Two pivots of a palletizing robot each turn on a pair of tapered roller bearings inside a cast hub. Each hub needs a closure that also keeps the bearings' outer rings in place.

Datum: the hub's machined face, 140 mm across.
- Hub bore: 94.96 mm, tight on the bearings' outer rings. The outer ring's face lies 26.5 mm down and may be touched only outside a diameter of 91 mm, because the roller cage turns inside that.
- The inner ring stands out to 21 mm below the face. On it sits a lock nut, 80 mm across and 11 mm wide, and the shaft ends 7.5 mm below the face. All of these turn against the hub.
- The hub has six M6 threads on a 116 mm circle.
- Grease stays in; cardboard dust stays out.
- It comes off for service.
- 600 a year.

One turned piece can do both jobs: a closed lid with a long spigot that presses on the outer ring.

The spigot is 94.92 mm across, which leaves 0.04 mm of play in the bore. At 94.96 mm, the size of the bore, it would have none, and could jam on its way in and again when the cap comes off for service.

The spigot is made 0.1 mm longer than the depth of the ring's face, as measured in each hub: 26.6 mm at the sizes given. With only the 26.5 mm of that depth, the flange would seat just as the spigot touches, and a ring that lies a few hundredths deeper would stay loose. Sealing compound under the flange fills what gap is left against grease and dust. The spigot's end is opened to 91 mm, so it touches the ring only on the allowed band. Above that the inside is 86 mm, which clears the 80 mm nut by 3 mm all round and leaves a wall of 4.5 mm.

The flange is 134 mm across and 8 thick, and takes the six M6. A crown of 100 mm closes the middle, 14 mm above the hub's face and 3 mm thick. The shaft's end stays well clear of it.

The load is little more than the clamping of six small screws, so aluminium bar is strong enough. The spigot and the flange's underside are turned together, which keeps the pressing face square to the hub.

The model, in OpenSCAD:

```openscad
// Hub cap.

$fn = 240;

eps = 0.5;

// Bearing 32012, ISO 355
bearing_outside = 95;
bearing_width = 23;
bearing_cup = 17.5;
bearing_shoulder = 91;

HUB_PCD = 116;
HUB_SCREWS = 6;
CLEAR = 6.6;  // M6

// How far the cone stands out of its cup.
stand_out = bearing_width - bearing_cup;

PLAY = 0.04;
SEAT_PRESS = 0.04;  // on the diameter: the hub's bore is so much smaller than the bearing
CUP_GRIP = 0.1;  // the spigot is so much longer than the measured depth of the outer ring's face

// The radius of a spigot that centres in a bore of d.
function pilot(d) = (d - PLAY) / 2;

function toward(p, q, c) = p + c * (q - p) / norm(q - p);

function xy(p) = [p[0], p[1]];

// The points of a profile through corners [r, z, chamfer].
function chamfered(profile) =
    let (n = len(profile))
    [for (i = [0 : n - 1])
        let (
            here = profile[i],
            p = xy(here),
            before = xy(profile[(i + n - 1) % n]),
            after = xy(profile[(i + 1) % n])
        )
        each (len(here) > 2
            ? [toward(p, before, here[2]), toward(p, after, here[2])]
            : [p])
    ];

HUB_CONE = 21;

bore = 86;
outside = 134;
flange = 8;
crown = 100;

// The spigot reaches past the outer cone, whose face lies at z = cone, and clamps the cups.
cone = -HUB_CONE;
end = cone - stand_out - CUP_GRIP;
spigot_r = pilot(bearing_outside - SEAT_PRESS);

profile = [
    [0, flange + 3],
    [bore / 2, flange + 3],
    [bore / 2, cone + 0.5],
    [bearing_shoulder / 2, cone + 0.5],
    [bearing_shoulder / 2, end, 0.2],
    [spigot_r, end, 0.3],
    [spigot_r, 0],
    [outside / 2, 0, 0.5],
    [outside / 2, flange, 1],
    [crown / 2, flange],
    [crown / 2, flange + 6, 2],
    [0, flange + 6]
];

module ring_of(pcd, count) {
    for (k = [0 : count - 1])
        rotate([0, 0, 360 * k / count])
            translate([pcd / 2, 0, 0])
                children();
}

difference() {
    rotate_extrude()
        polygon(chamfered(profile));

    ring_of(HUB_PCD, HUB_SCREWS)
        translate([0, 0, -eps])
            cylinder(d = CLEAR, h = flange + 2 * eps);
}
```
